This is the moving jaw of a lever clamp that holds a rifle optic on a MIL-STD-1913 rail. Heights are from the rail's top, distances from its centreline. The rail's widest edge is 10.6 mm out and 3.1 mm down, with a 45 degree face below it. The clamp's base lies on the rail, its side 10.3 mm out; at 3.1 mm up a 45 degree chamfer begins there, sloping inward to the base's top at 5.8 mm. A 5.8 mm bolt crosses at height 0. The lever's cam presses with 1.1 kN on a loose hardened washer, 9.4 mm in diameter and 1.5 mm thick, whose outer face is 15.2 mm out when shut. Two 3 mm springs, 8 mm either side of the bolt and 2.4 mm up, push the jaw open; their outer ends are 12.1 mm out. On narrow rails the jaw must move further in and ride up the chamfer by 0.75 mm. It is exposed to mud and rain. 1,500 a year.

One push has to grip the rail and pull the base down on it. So the inner side is a vee with two 45 degree faces: the lower one bears under the rail's edge, the upper one on the base's chamfer. Each carries 1100/(2 × cos 45°) = 780 N, and the base is drawn down with 550 N.

The jaw is 24 mm long. The rail's slots end above its lower face, so the whole length bears over 2.7 mm of face: 780/(24 × 2.7) = 12 MPa, which aluminium takes. The vee's floor is 11.3 mm out, 0.7 mm clear of the rail's edge, so only the slopes touch.

The bolt hole is 6.8 mm and sits 0.25 mm low, which lets the jaw rise 0.75 mm. A seat 10.2 mm wide and 1.3 mm deep lets the washer float and stand 0.2 mm proud for the cam. Two 3.6 mm pockets hold the springs.

It is milled from 6061-T6 and hard anodised against wear.

The model, in CadQuery:

```python
"""Jaw, shut. z counts from its underside, 6 mm below the rail's top; y counts from the rail's centreline and is negative on the jaw's side."""

import cadquery as cq

RAIL_VEE_Y = 11.3
RAIL_VEE_Z = 3.63
LIP_Y = 8.7
LIP_Z = RAIL_VEE_Z - (RAIL_VEE_Y - LIP_Y)
BASE_TOP = 11.8
JAW_L = 24
JAW_Y = -15
JAW_VEE_Z = 8.17
JAW_CHAMFER = 0.9
JAW_HOLE, JAW_HOLE_Z = 6.8, 5.75  # wide and low, so that the jaw can climb 0.75 to grip the smallest rail
WASHER_SEAT_D = 10.2
WASHER_SEAT_DEPTH = 1.3
JAW_SPRING_OUTER, JAW_SPRING_X, JAW_SPRING_Z, JAW_SPRING_Y = 3, 8, 8.4, -12.1

jaw = (
    cq.Workplane("YZ")
    .polyline([
        (JAW_Y, 0),
        (-LIP_Y, 0),
        (-LIP_Y, LIP_Z),
        (-RAIL_VEE_Y, RAIL_VEE_Z),
        (-RAIL_VEE_Y, JAW_VEE_Z),
        (-LIP_Y, JAW_VEE_Z + RAIL_VEE_Y - LIP_Y),
        (-LIP_Y, BASE_TOP),
        (JAW_Y + JAW_CHAMFER, BASE_TOP),
        (JAW_Y, BASE_TOP - JAW_CHAMFER),
    ])
    .close()
    .extrude(JAW_L / 2, both=True)
    .copyWorkplane(cq.Workplane("XZ", origin=(0, JAW_Y, 0)))
    .pushPoints([(0, JAW_HOLE_Z)])
    .cboreHole(JAW_HOLE, WASHER_SEAT_D, WASHER_SEAT_DEPTH)
)

spring_pockets = (
    cq.Workplane("XZ", origin=(0, JAW_SPRING_Y, 0))
    .pushPoints([(x, JAW_SPRING_Z) for x in (-JAW_SPRING_X, JAW_SPRING_X)])
    .circle(JAW_SPRING_OUTER / 2 + 0.3)
    .extrude(-5)
)

result = jaw.cut(spring_pockets)
```
